Please design the bow cap of a small model submarine. It unscrews by hand for charging, seals the hull to 0.5 m in fresh water, and lets lamp light through. We need one.

Datum: the face where it lands on the neck's collar, 33.2 mm across; z points forward. The neck has an M32 x 1.5 thread from z = 2.5 to 8.8 and ends at 11.8. Around the collar lies a flat rubber ring, 36.2 mm outside, on a shoulder at z = -1.2; your face must press it.

Inside stands a holder for the battery. Its flange, 30 mm across, lies at z = 11.8 to 13, and must not be able to jump forward in a knock. Ahead of it is a 28 mm ball centred at z = 21.8, with a plug socket reaching z = 33.3. The boat's skids end at z = 51.8; stay behind them.

A single cap that must pass light and take a thread is turned from polycarbonate bar. It is left matt from the tool, so it glows rather than showing the wiring.

Water pressure is no load: 0.0049 × 17.5 / 1.3 gives 0.07 MPa in the 1.3 mm wall. Handling and the thread set the wall. The cap is 35 mm across and 47 mm long. At its mouth a lip widens to 36.6 mm, to cover the rubber ring.

A rib of 28.6 mm bore starts at z = 13.4. The 28 mm ball passes it with 0.3 mm all round, while the 30 mm flange is caught after 0.4 mm of travel. The bore behind the rib clears the flange even at the thread's crests.

The hollow ends in a flat floor, 14 mm across, which a drill and boring bar can reach; the nose is 2.9 mm thick there.

CAD program (OpenSCAD, mm):

```openscad
// Dome.

$fn = 96;

SHOULDER_D = 36.6;
DOME_D = 35;
DOME_L = 47;
DOME_WALL = 1.3;
DOME_LIP_D = SHOULDER_D;
DOME_LIP_L = 1.5;
DOME_FLAT_D = 14;  // drilled floor inside the nose
NECK_THREAD = 32;
NECK_L = 13;
STOP_L = 1.2;
// it stands just ahead of the ball socket's flange and holds it in
DOME_RIB_D = 28.6;
DOME_RIB_L = 0.8;
DOME_RIB_RAMP = 4;
DOME_RIB_GAP = 0.4;
FLANGE_T = 1.2;
DOME_RIB_AT = NECK_L + FLANGE_T + DOME_RIB_GAP - STOP_L;

outer_r = DOME_D / 2;
inner_r = DOME_D / 2 - DOME_WALL;
centre = DOME_L - DOME_D / 2;
floor_z = centre + sqrt(pow(inner_r, 2) - pow(DOME_FLAT_D / 2, 2));

// points of an arc about the dome's centre, from angle a to angle b
function arc(r, a, b, n = $fn / 4) =
    [for (i = [0:n]) let (t = a + (b - a) * i / n) [r * cos(t), centre + r * sin(t)]];

module dome() {
    rotate_extrude()
        polygon(concat(
            [
                [inner_r, DOME_RIB_AT + DOME_RIB_L + DOME_RIB_RAMP],
                [DOME_RIB_D / 2, DOME_RIB_AT + DOME_RIB_L],
                [DOME_RIB_D / 2, DOME_RIB_AT],
                [NECK_THREAD / 2, DOME_RIB_AT],
                [NECK_THREAD / 2, 0],
                [DOME_LIP_D / 2, 0],
                [DOME_LIP_D / 2, DOME_LIP_L],
                [outer_r, 2 * DOME_LIP_L]
            ],
            arc(outer_r, 0, 90),
            [[0, floor_z]],
            arc(inner_r, acos(DOME_FLAT_D / 2 / inner_r), 0)
        ));
}

dome();
```
